This is the plain bearing between a driven track wheel and the fixed hollow stub it turns on, under water and in fine grit.

All distances run outward from the stub's root.

- Stub: 26 mm across at the root, 30 mm long, narrowing by 0.6° a side, with a 1.2 mm root radius. A slot 4 mm wide and 6.5 mm deep crosses its end.
- Wheel: acetal, with a bore of 31.4 mm at 2 mm out, narrowing at the same angle. Its hub runs from 2.3 to 29.7 mm and is about 36 mm across at the inner end.
- A retaining disc sits on the stub's end at 30 mm.
- The bushing must stay still while the wheel turns at 34 rpm, both ways.
- Radial load: up to 350 N. The hub also rubs sideways against the body's side.
- No grease. 120,000 a year.

Without grease, the bearing has to slide on water alone. HDPE does that well against an acetal wheel, and the load is mild: 350 N over about 31 × 27 mm is 0.4 MPa.

The sleeve is moulded with the same taper as the stub and the wheel's bore, so both fits stay even along its length. It has 0.15 mm of play on the stub and 0.3 mm in the wheel. A lug 3.6 mm wide drops into the stub's slot and stops the sleeve from turning, which keeps the motion at the outer face.

A flange 40 mm across and 2 mm thick covers the hub's end and takes its side load, with 0.3 mm of gap. The bore's inner edge has a 1.2 mm chamfer; without it, the flange would ride up on the stub's root radius.

CAD program (CadQuery, mm):

```python
"""Wheel bushing."""

import math
import cadquery as cq

STUB_D = 26
STUB_L = 30


def tan(angle):
    return math.tan(math.radians(angle))


outer = STUB_D + 5.1
bore = STUB_D + 0.15
draft = 0.6

bushing = (
    cq.Workplane("XZ")
    .polyline([
        (bore / 2, 0),
        (20, 0),
        (20, 2),
        (outer / 2, 2),
        (outer / 2 - (STUB_L - 2) * tan(draft), STUB_L),
        (bore / 2 - STUB_L * tan(draft), STUB_L),
    ])
    .close()
    .revolve(360, (0, 0), (0, 1))
)

# lug in the stub's groove
narrowing = 2 * 6 * tan(1)
lug = (
    cq.Workplane("XY", origin=(0, STUB_D / 2 - 0.9, STUB_L - 6))
    .rect(3.6 - narrowing, 3 - narrowing)
    .workplane(offset=6)
    .rect(3.6, 3)
    .loft(ruled=True)
)
bushing = bushing.union(lug)

# clears the radius at the stub's root
bushing = bushing.faces("<Z").edges(cq.selectors.RadiusNthSelector(0)).chamfer(1.2)

result = bushing
```
